A vacuum hose of 6.4 to 9.6 mm bore has to be joined to the side of a disposable filter, without kinking where it hangs down. The filter offers a horizontal nipple, measured here from the skirt that it stands on: Ø9.27 at the skirt, Ø9.0 at 6 mm and Ø8.2 at its end, 8 mm out; a Ø7 cotton plug inside it ends at 9.7 mm and must be kept from moving outward. A flange 9.5 mm above the nipple's axis overhangs the first 8 mm. The joint holds 0.6 bar of vacuum by friction alone, hoses go on with about 30 N, and 300,000 pieces are made a year with tools whose cores cannot draw at a slant to each other.

To grip a rigid nipple the piece must stretch, by 0.25 mm on 9 mm or 2.8% at its mouth. HDPE takes that without cracking.

It is an elbow bent 30° down, so the hose already points partly downward where it leaves. The Ø12 leg clears the flange by 3.5 mm and stops on the skirt. The conical end of its bore holds the cotton plug.

Three steps taper from 12 to 10.9, 9.5 to 9 and 7.1 to 6.3 mm, and each hose stops on the one that fits. Bores just over 7.1 mm must stretch 27% to the next step, which is the weak point.

The outside is injection moulded, parted in the plane of the bend. Cores for two slanted bores cannot be drawn, so both pins draw parallel to the hose's axis. The leg's pin is Ø3 at most and crosses the leg's axis halfway, 4.5 mm from the bend; on the hose's own axis it would break out through the leg's wall. The leg is then drilled and reamed to Ø9. That also leaves no parting line on the sealing face.

CAD program (FreeCAD, mm):

```python
"""Hose connector.

The origin is the bend, on the nipple's axis 9 mm out from the skirt. The hose's axis
lies along +X here; on the filter the piece is turned 30 degrees about +Y, so that the
leg is level and the hose end points down.
"""

import math
import FreeCAD as App
import Part
from FreeCAD import Vector

DRAFT = math.tan(math.radians(0.5))
LEG_R, LEG_L, BEND, STEP_EDGE = 6, 9, 30, 0.4
STEPS = [(12.5, 2 * LEG_R, 10.9), (11.5, 9.5, 9), (11, 7.1, 6.3)]  # length, diameter at root and end
LEG_BORE_R, LEG_LEAD_IN, TIP_BORE_R = 4.5, 0.5, 2.2
DRILL_POINT = 118  # the leg's cored bore is drilled and reamed true, as this shop's core pins cannot draw at a slant to each other
HOSE_L = sum(step[0] for step in STEPS)


def plane_along(normal):
    return App.Placement(Vector(0, 0, 0), App.Rotation(Vector(0, 0, 1), normal))


def rod(plane, *points):
    """A round bar along the plane's normal, through (radius, distance) points."""
    outline = list(dict.fromkeys([(0, points[0][1]), *points, (0, points[-1][1])]))
    wire = Part.makePolygon([Vector(r, 0, z) for r, z in outline + outline[:1]])
    bar = Part.Face(wire).revolve(Vector(0, 0, 0), Vector(0, 0, 1), 360)
    bar.Placement = plane
    return bar


LEG_DIR = Vector(-math.cos(math.radians(BEND)), 0, -math.sin(math.radians(BEND)))
TIP_DIR = Vector(1, 0, 0)
LEG_PLANE = plane_along(LEG_DIR)
TIP_PLANE = plane_along(TIP_DIR)


def leg_bore():
    return rod(
        LEG_PLANE,
        (0, -LEG_BORE_R / math.tan(math.radians(DRILL_POINT / 2))),
        (LEG_BORE_R, 0),
        (LEG_BORE_R, LEG_L - LEG_LEAD_IN),
        (LEG_BORE_R + LEG_LEAD_IN, LEG_L),
    )


def tip_bore():
    return rod(TIP_PLANE, (TIP_BORE_R - HOSE_L * DRAFT, 0), (TIP_BORE_R, HOSE_L))


def connector_outside():
    # everything on the tip's side of the mitre
    mitre = Part.makeBox(2 * HOSE_L, 2 * HOSE_L, 2 * HOSE_L, Vector(-HOSE_L, -HOSE_L, 0))
    mitre = mitre.transformed(plane_along(TIP_DIR - LEG_DIR).toMatrix())
    steps, at = [(LEG_R, -2)], 0
    for length, root, end in STEPS:
        steps += [(root / 2, at or 2), (end / 2, at + length - STEP_EDGE), (end / 2 - STEP_EDGE, at + length)]
        at += length
    leg = rod(LEG_PLANE, (LEG_R, -2), (LEG_R, LEG_L)).cut(mitre)
    tip = rod(TIP_PLANE, *steps).common(mitre)
    return leg.fuse(tip).removeSplitter()


result = connector_outside().cut(leg_bore()).cut(tip_bore())
Part.show(result)
```
